- What it does: holds the upper end of a pleated cover that shields a ram's rails and screw below the saddle. The ram slides past it.
- Datum: centreline of the ram's rear face; y runs from there to the saddle plate, whose face is at y = 170 mm. The frame is held there.
- The cover is held on from below by hook-and-loop tape, so that it peels off. Its end is U-shaped, open to the ram: inside it measures 266 mm across and 100 mm deep, and its folds stand out 21 mm more.
- Passing through: rail pads out to x = ±130, and a bearing block with screw heads out to y = 94.
- It must not touch the ram.
- Load: only the cover's pull, a few newtons.
- Make 20 a year.

Two things squeeze this part: the moving pads inside and the cover's edge outside. The opening is 264 mm wide and reaches y = 99 mm. That clears the pads by 2 mm on each side and the screw heads by 5 mm, and still lies just inside the cover's edge, so the tape has a full land.

Outside it is 308 mm wide, as wide as the open folds, which leaves arms of 22 mm. They end 4 mm short of the ram. Behind the opening, 71 mm of plate reaches to the saddle and carries the weld.

The load is small, so 4 mm S235 is enough. It is a flat laser-cut piece without bends or holes.

CAD program (FreeCAD, mm):

```python
"""Z bellows frame. The ram's rails and screw pass through it."""

import FreeCAD as App
import Part
from FreeCAD import Vector

SEAT_DEEP = 5
BLOCK_H = 55
PAD_T = 20
COLUMN = 350
COLUMN_Y = 5890
BEAM_FRONT = COLUMN_Y - COLUMN / 2
PLEAT = 21
END_BRACKET_T = 4
SADDLE_T = 25
SADDLE_BACK = BEAM_FRONT - PAD_T - BLOCK_H + SEAT_DEEP
SADDLE_FRONT = SADDLE_BACK - SADDLE_T
RAM_Y = 5300
RAM_W = 300
Z_CUFF = (133, 100)


def block(xs, ys, zs):
    size = [abs(b - a) for a, b in (xs, ys, zs)]
    return Part.makeBox(*size, Vector(min(xs), min(ys), min(zs)))


def rounded(w, h, t, radius):
    plate = block((-w / 2, w / 2), (-h / 2, h / 2), (0, t))
    corners = [e for e in plate.Edges if e.BoundBox.ZLength > t / 2]
    return plate.makeFillet(radius, corners)


w, deep = Z_CUFF
piece = block((-w - PLEAT, w + PLEAT), (4, SADDLE_FRONT - RAM_Y - RAM_W / 2), (0, END_BRACKET_T))
piece = piece.cut(rounded(2 * w - 2, 2 * deep - 2, END_BRACKET_T, 5))

result = piece.removeSplitter()
Part.show(result)
```
